A heavy instrument base stands on rubber mounts, and each mount is bolted down through a square steel tube, 40 x 40 mm with 3 mm walls. Tightening the bolt would squeeze the tube flat. Please design the piece that prevents it.

Take the tube's top face as datum. The mount's flat steel foot, 50 mm across, sits on it. An M10 cap screw comes up from the bottom face, 40 mm lower; its head is 16 mm across. Allow for 20 kN of clamping force. The tube's faces are flat over the middle 28 mm, and its holes will be drilled to suit your part. The tube is mild steel, and your part must stay in it when the screw is out. The room is dry. We build 120 machines with four mounts each, so 480 pieces a year.

The clamping force has to pass from screw head to mount without loading the tube's walls. A plain sleeve does that: 40 mm long, so that its ends are flush with both faces of the tube.

The bore is 11 mm, the normal clearance for M10. The outside is 18 mm. The 16 mm screw head then bears wholly on the sleeve's end and not on the tube. The section is π/4 x (18² - 11²) = 159 mm², so 20 kN gives 126 MPa. That stays below the 235 MPa yield of S235. The screw head's bearing face may be only 14.6 mm across, so as little as 73 mm² bears there, which gives 274 MPa. VDI 2230 allows about 490 MPa under a head on this steel. At 18 mm it also keeps well inside the 28 mm flat.

S235 welds readily to the tube, which keeps the sleeve in place. Bright bar already has a good outside surface, so the lathe only drills it and parts it off.

The model, in FreeCAD:

```python
"""Bearer sleeve. Keeps a mount's screw from crushing the tube."""

import FreeCAD as App
import Part
from FreeCAD import Vector

TUBE = 40
SLEEVE_D = 18
CLEARANCE = {2: 2.4, 3: 3.4, 4: 4.5, 5: 5.5, 6: 6.6, 8: 9, 10: 11}


def disc(d, z0, z1):
    """Upright cylinder between two heights."""
    return Part.makeCylinder(d / 2, abs(z1 - z0), Vector(0, 0, min(z0, z1)))


piece = disc(SLEEVE_D, -TUBE, 0).cut(disc(CLEARANCE[10], -TUBE, 0))

result = piece
Part.show(result)
```
